Needed: the upright that holds a hydraulic travel drive above a track beam.

Datum is the drive's axis, x forward, z up. The drive has a 150 mm register and eight M12 threads on a 180 mm circle. It turns the track with up to 2,450 Nm, which is a pull of 14.2 kN in a plane 56 mm outside the upright's middle. The beam's flat top lies at z -265. An axle sleeve of 70 mm crosses it at x -70, z -230 and is already welded on when the upright goes in from above.

Three 20 mm posts for a side shield must stand on the upright, at x, z: 263, -243; 359, -72; -190, -133. The track's inner face runs round the axis at 162 mm radius. Mud, stones and branches are normal. 120 a year.

The pull acts beside the plate and bends it at its foot. The foot is 540 mm long, less 70 mm for the sleeve. In 12 mm S355 that gives 14.2 kN × 56 mm / 11,280 mm³ = 71 MPa, which leaves room for shocks.

The outline is a band round the points it must hold. A 120 mm radius surrounds the drive, well inside the track. Radii of 26 and 22 mm surround the two outlying posts, and the third post stands on the plate near its foot.

The register hole is 150.4 mm and the bolt holes 13.5 mm. That leaves 8 mm between them and 23 mm outside. A notch 70.4 mm wide, open at the bottom, lets the plate drop over the sleeve and be welded to it. There is also a window of 100 × 110 mm with rounded corners.

Everything is a flat contour, so laser cutting makes it in one go.

The part in CadQuery (millimetres):

```python
"""Drive plate. x forward, z up; the drive's axis, the brief's datum, is here at x -230, z 525."""

import math
import cadquery as cq

CLEAR = {4: 4.5, 5: 5.5, 6: 6.6, 8: 9, 10: 11, 12: 13.5, 14: 15.5, 16: 17.5}  # ISO 273, medium
SLIP = 0.4  # play of a tube or boss in a laser-cut hole
SPROCKET = (-230, 525)
BEAM_TOP = 260
BEAM_BOTTOM = 120
AXLE_XS = (-300, 273)
CROSS_Z = 295
CROSS_D = 70
DRIVE_PLATE_T = 12
DRIVE_PILOT = 150
DRIVE_PCD = 180
DRIVE_BOLTS = 8
SHIELD_BOLTS = [(33, 282), (129, 453), (-420, 392)]


def polar(r, degrees, about=(0, 0)):
    return about[0] + r * math.cos(math.radians(degrees)), about[1] + r * math.sin(math.radians(degrees))


def heading(a, b):
    return math.degrees(math.atan2(b[1] - a[1], b[0] - a[0]))


def ring_of(count, diameter, about=(0, 0), start=0):
    return [polar(diameter / 2, start + 360 * k / count, about) for k in range(count)]


def tangents(circles):
    """The straight runs of a band that goes anticlockwise round circles (u, v, radius)."""
    runs = []
    for a, b in zip(circles, [*circles[1:], circles[0]]):
        out = heading(a, b) - math.degrees(math.acos((a[2] - b[2]) / math.dist(a[:2], b[:2])))
        runs.append((polar(a[2], out, a), polar(b[2], out, b), out))
    return runs


def band(workplane, circles):
    runs = tangents(circles)
    outline = workplane.moveTo(*runs[-1][1])
    for k, (start, end, out) in enumerate(runs):
        out_before = runs[k - 1][2]
        if circles[k][2]:
            middle = polar(circles[k][2], out_before + (out - out_before) % 360 / 2, circles[k])
            outline = outline.threePointArc(middle, start)
        outline = outline.lineTo(*end)
    return outline.close()


window = cq.Sketch().rect(100, 110).vertices().fillet(30)

result = (
    band(
        cq.Workplane("XZ", origin=(0, DRIVE_PLATE_T / 2, 0)),
        [(-385, BEAM_TOP, 0), (155, BEAM_TOP, 0), (*SHIELD_BOLTS[1], 26), (*SPROCKET, 120), (*SHIELD_BOLTS[2], 22)],
    )
    .extrude(DRIVE_PLATE_T)
    .pushPoints([SPROCKET])
    .circle((DRIVE_PILOT + SLIP) / 2)
    .cutBlind(DRIVE_PLATE_T)
    .pushPoints(ring_of(DRIVE_BOLTS, DRIVE_PCD, SPROCKET))
    .circle(CLEAR[12] / 2)
    .cutBlind(DRIVE_PLATE_T)
    .pushPoints([(AXLE_XS[0], (CROSS_Z + BEAM_BOTTOM) / 2)])
    .slot2D(CROSS_Z - BEAM_BOTTOM + CROSS_D + SLIP, CROSS_D + SLIP, 90)
    .cutBlind(DRIVE_PLATE_T)
    .pushPoints([(70, 385)])
    .placeSketch(window)
    .cutBlind(DRIVE_PLATE_T)
)
```
